- This side frame joins the floor, the front mast's foot bearing, the motor mount and the tower of a model helicopter, on the right.
- Datum: the rear floor screw for distances forward, the floor's underside for heights. All screws are M3.
- Faces 29.9 mm from the middle plane: floor lip, screws at (0, 9.5) and (57, 9.5); foot bearing block, (49.9, 56.8) and (73.8, 54.3); motor mount, (84.7, 34.0) and (95.6, 32.9). The mount must slide 0.5 mm either way, fore and aft.
- Face 14.9 mm from the middle plane: tower plate, screws at (0, 119) and (15, 119). Its lower edge lies up to 108 high.
- A gear turns ahead of the tower screws: above 105 high, stay behind 28.
- Belt tension pulls the foot block aft; 130 N comes to this side.
- Ten a year.

Four neighbours stand in two planes 15 mm apart, so one sheet with a joggle replaces a plate, spacers and a bracket. It is laser-cut from 1.9 mm 5052 and bent twice. The step lies between 94 and 110 mm high, so the upper leg lies flat on the tower plate above its edge.

The upper arm is 29 mm wide and ends at 22 mm, which is 6 mm short of the gear's limit. Sharing the 130 N by height, the tower screws take 55 N. Over the 43 mm to the arm's root that is 2.4 N m, or 9 MPa in the plane of the sheet. Stiffness there is plentiful.

The motor mount's holes are slots with 0.5 mm of travel each way, for setting the gear mesh; the others are round and fix the mast's foot. A 24 mm hole in the broad lower part takes out 2.3 g where nothing is fixed.

CAD program (FreeCAD, mm):

```python
"""Front frame right.

x points forward, y up and z outward. The brief's datum, the rear floor screw and the floor's underside, lies at x = 598 and y = 80; z = 0 is the face 29.9 from the middle plane."""

import math
import FreeCAD as App
import Part
from FreeCAD import Vector

MAST_LEAN = 6  # both masts, forward
REAR_HUB_Z = 411
MAST_SPACING, FRONT_HUB_DROP = 685, 8
M3_CLEAR = 3.4
SHEET = 1.9
POST = 15
FLOOR_Z = 80
KEEL_Z = 89.5
FRONT_TABS = [(598, 199), (613, 199)]
FRONT_KEEL = [598, 655]
FRONT_JOGGLE = (174, 190)
NOSE_V = 36
BLOCK_T = 8
BLOCK_SCREW = 12
FOOT_BLOCK_W = -201
PINION_W = -153
MOTOR_L = 60
MOUNT_T = 6
MOUNT_SCREWS = (25, NOSE_V)
MESH_SLIDE = 0.5

REAR = App.Placement(Vector(0, 0, REAR_HUB_Z), App.Rotation(Vector(1, 0, 0), -MAST_LEAN))
FRONT = REAR * App.Placement(Vector(0, MAST_SPACING, -FRONT_HUB_DROP), App.Rotation())
MOUNT_W = PINION_W - MOTOR_L

# The outline and its holes are cut straight through this height
BOTTOM = -POST - 5
HEIGHT = POST + SHEET + 10


def side(place, v, w):
    """A point v ahead of a hub and w up its mast, as distance forward and height: the x and y in which this plate is drawn."""
    p = place.multVec(Vector(0, v, w))
    return p.y, p.z


def block_screws(place, w, half=BLOCK_SCREW, v=0):
    return [side(place, v + k * half, w) for k in (-1, 1)]


FOOT_SCREWS = block_screws(FRONT, FOOT_BLOCK_W + BLOCK_T / 2)
MOTOR_SCREWS = [side(FRONT, v, MOUNT_W - MOUNT_T / 2) for v in MOUNT_SCREWS]


def outline(corners, r):
    points = [Vector(x, y, BOTTOM) for x, y in corners]
    prism = Part.Face(Part.makePolygon(points + points[:1])).extrude(Vector(0, 0, HEIGHT))
    return prism.makeFillet(r, [e for e in prism.Edges if e.BoundBox.ZLength > HEIGHT / 2])


def holes(d, points):
    return [Part.makeCylinder(d / 2, HEIGHT, Vector(x, y, BOTTOM)) for x, y in points]


def slots(slide, points):
    """For M3 screws that can be set along the helicopter."""
    r = M3_CLEAR / 2
    found = []
    for x, y in points:
        a, b = Vector(x - slide, y - r, BOTTOM), Vector(x + slide, y - r, BOTTOM)
        c, d = Vector(x + slide, y + r, BOTTOM), Vector(x - slide, y + r, BOTTOM)
        wire = Part.Wire([
            Part.LineSegment(a, b).toShape(),
            Part.Arc(b, Vector(x + slide + r, y, BOTTOM), c).toShape(),
            Part.LineSegment(c, d).toShape(),
            Part.Arc(d, Vector(x - slide - r, y, BOTTOM), a).toShape(),
        ])
        found.append(Part.Face(wire).extrude(Vector(0, 0, HEIGHT)))
    return found


def joggle(heights, x, length):
    """A lower frame turns in from the floor's width to the narrow plates."""
    low, high = heights
    shift = SHEET * math.tan(math.atan2(POST, high - low) / 2)
    under = [(low, 0), (high, -POST)]
    upper = [(y + shift, z + SHEET) for y, z in under]
    end = high + 30
    section = [(FLOOR_Z, 0), *under, (end, -POST), (end, SHEET - POST), *upper[::-1], (FLOOR_Z, SHEET)]
    points = [Vector(x, y, z) for y, z in section]
    sheet = Part.Face(Part.makePolygon(points + points[:1])).extrude(Vector(length, 0, 0))
    # inside of each bend, then outside
    for r, corners in [(SHEET, (under[0], upper[1])), (2 * SHEET, (upper[0], under[1]))]:
        middles = [Vector(x + length / 2, y, z) for y, z in corners]
        sheet = sheet.makeFillet(r, [e for e in sheet.Edges if any(e.CenterOfMass.distanceToPoint(m) < 1e-3 for m in middles)])
    return sheet


top = FRONT_JOGGLE[1] + 16
blank = outline([(588, FLOOR_Z + 1), (664, FLOOR_Z + 1), (664, 91), (698, 95), (700, 118), (679, 119), (678, 141), (640, 143), (620, 156), (620, top), (591, top),
                 (591, 160), (606, 125), (588, 98)], 3)
blank = blank.cut([
    *holes(24, [(637, 108)]),
    *holes(M3_CLEAR, [*[(x, KEEL_Z) for x in FRONT_KEEL], *FOOT_SCREWS, *FRONT_TABS]),
    *slots(MESH_SLIDE, MOTOR_SCREWS),
])

result = joggle(FRONT_JOGGLE, 570, 150).common(blank).removeSplitter()
Part.show(result)
```
